- Sends and receives at 2.4 GHz for a small quadcopter, from inside its closed plastic body. A matching network on the board can be trimmed to suit it.
- Datum in mm: middle of the craft x = y = 0, nose +y, z = 0 at the underside of the 0.8 thick board.
- Feed: a plated hole, 0.7 across, at (1.2, 10.2).
- The board has no copper left of x = −5.8, from y = 5 back to the rear arm.
- The cover's inside is 3.2 up at x = −8.5. A screw boss, 2.8 across, stands at (−12.5, −13.3).
- A foil battery lies 0.9 under the board; its front edge is at y = 9.8, so nothing sharp may stick out below the hole.
- Takes the shocks of toy crashes. 200,000 a year.

A quarter wave at 2.44 GHz is 300/2.44/4 = 31 mm. Upright, that would stand far out of the cover, so I lay it down. Copper wire of 0.5 mm enters the 0.7 mm hole easily and holds its own shape in handling, and three bends are quick to make.

The wire rises to 2.7 mm, 1.9 mm above the board. It crosses to the left edge in a 10 mm leg, runs back 12.5 mm, all but the first 2 mm over the part without copper and 2.5 mm from its edge, and finishes with 6.5 mm out over the rear arm. With the corners rounded, about 31 mm of wire remains. Its top is at 2.95 mm, under the cover, and its end clears the screw boss by about 1 mm.

All bends have a 1 mm radius at the wire's centre. The lower end stops 0.2 mm inside the hole, so it can't prick the battery.

Held only in its hole, the wire wouldn't take the crashes. A fall of 1 m that stops within 2 mm gives 500 g. The wire above the board weighs 0.053 g, centred 11 mm from the hole: 0.26 N × 11 mm = 2.9 N mm, or about 240 MPa, and soft copper yields at about 70 MPa. So, once the wire is soldered, I set a drop of hot-melt glue, 3 mm across and no higher than the wire, between the board and the wire's rear bend at (−8.3, −5.4). The 6.5 mm that stay free behind it then see only about 15 MPa. The 22.5 mm between hole and glue see more: a straight wire held at both ends would have 0.19 N × 22.5 mm / 12 = 0.36 N mm, or 30 MPa, and the twist from the front bend makes that about 40 MPa. If the glue gives and only props the wire, it is about 65 MPa at the hole, still just below yield. The matching network is trimmed with the glue in place.

The model, in FreeCAD:

```python
"""Antenna. It stands in its hole in the board (x = y = 0 at the hole's middle, z = 0 at the board's underside) and runs round under the canopy."""

import math

import FreeCAD as App
import Part
from FreeCAD import Vector

BOARD_T = 0.8
ANTENNA_D = 0.5
ANTENNA_RISE = 1.9
ANTENNA_BEND = 1
ANTENNA_FOOT = 0.2  # its cut end stays so far inside its hole, away from the cell
ANTENNA_LEGS = ((198, 10), (270, 12.5), (235, 6.5))  # heading and length; hot-melt glue holds the bend before the last leg to the board


def on_arm(angle, reach, side=0, z=0):
    """A point so far out along an arm, and so far to its left."""
    return App.Rotation(Vector(0, 0, 1), angle).multVec(Vector(reach, side, z))


corners = [Vector(0, 0, ANTENNA_FOOT), Vector(0, 0, BOARD_T + ANTENNA_RISE)]
for heading, length in ANTENNA_LEGS:
    corners.append(corners[-1] + on_arm(heading, length))

edges = []
start = corners[0]
for before, corner, after in zip(corners, corners[1:], corners[2:]):
    incoming = (corner - before).normalize()
    outgoing = (after - corner).normalize()
    half_turn = incoming.getAngle(outgoing) / 2
    setback = ANTENNA_BEND * math.tan(half_turn)
    inward = (outgoing - incoming).normalize()
    bend_start = corner - incoming * setback
    bend_middle = corner + inward * (ANTENNA_BEND / math.cos(half_turn) - ANTENNA_BEND)
    bend_end = corner + outgoing * setback
    edges.append(Part.LineSegment(start, bend_start).toShape())
    edges.append(Part.Arc(bend_start, bend_middle, bend_end).toShape())
    start = bend_end
edges.append(Part.LineSegment(start, corners[-1]).toShape())
path = Part.Wire(edges)

profile = Part.Wire([Part.makeCircle(ANTENNA_D / 2, corners[0])])
antenna = path.makePipeShell([profile], True, False)

result = antenna
Part.show(result)
```
